Each side panel of a pool robot has a recess that must be closed flush, so that it looks finished and catches no dirt. The recess is 32 x 17 mm with 2 mm corners and 1.8 mm deep; in the middle of its floor, which is 1.9 mm thick, an opening of 26 x 11 mm goes right through, and nothing may stand out behind. The ASA panel lives in sun and chlorinated water, the closure carries no load and is never removed, and 40,000 are needed a year.

The closure has to match the panel in colour and ageing, so it is moulded in the same ASA. Its plate is 31 x 16 mm and 1.8 mm thick: flush with the panel, with an even gap of 0.5 mm all round that hides small errors of position. A 0.3 mm chamfer softens the visible edge.

A hollow rim on the back, 25.6 x 10.6 mm, enters the opening with 0.2 mm to spare on each side and centres the plate while the glue sets. It is 1.5 mm deep, less than the 1.9 mm floor, so nothing stands out behind. The plate overlaps the opening by 2.5 mm all round, and this border takes the glue. Snap hooks would need room behind the panel. The rim's wall is only 1.3 mm thick, because a solid block would sink the visible face.

The part in build123d (millimetres):

```python
"""Side blank."""

from build123d import *

BLANK_W = 31
BLANK_H = 16
HERE = (Location(),)
CUT = Mode.SUBTRACT


def outline(*points, r=0):
    with BuildSketch() as sketch:
        with BuildLine():
            Polyline(*points, close=True)
        make_face()
        if r:
            fillet(sketch.vertices(), r)
    return sketch.sketch


def rect(x0, x1, y0, y1, r=0):
    return outline((x0, y0), (x1, y0), (x1, y1), (x0, y1), r=r)


def panel(w, h, r=0, x=0, y=0):
    return rect(x - w / 2, x + w / 2, y - h / 2, y + h / 2, r)


def pattern(solid, at, both, mode):
    """Adds a feature at each place; both: mirrored across the YZ plane too."""
    copies = [place * s for place in at for s in solid.solids()]
    add(copies + [copy.mirror(Plane.YZ) for copy in copies if both], mode=mode)


def pad(sketch, start, end, draft=0, along="z", at=HERE, both=False, mode=Mode.ADD):
    """Extrudes a sketch from start to end, narrowing by the draft. The sketch is (x, y), (y, z) along x, or (x, z) along y."""
    plane, sign = {"z": (Plane.XY, 1), "x": (Plane.YZ, 1), "y": (Plane.XZ, -1)}[along]
    solids = [extrude(face, abs(end - start), taper=draft, mode=Mode.PRIVATE) for face in sketch.faces()]
    solids = [solid if solid.center().Z * sign * (end - start) > 0 else solid.mirror(Plane.XY) for solid in solids]
    pattern(Compound(solids), [place * Location(plane.offset(sign * start)) for place in at], both, mode)


with BuildPart() as blank:
    pad(panel(BLANK_W, BLANK_H, 1.5), 0, 1.8)
    chamfer(blank.faces().sort_by(Axis.Z)[-1].edges(), 0.3)
    pad(panel(BLANK_W - 5.4, BLANK_H - 5.4, 1), 0, -1.5)
    pad(panel(BLANK_W - 8, BLANK_H - 8, 0.5), -1.5, 0, mode=CUT)

result = blank.part
```
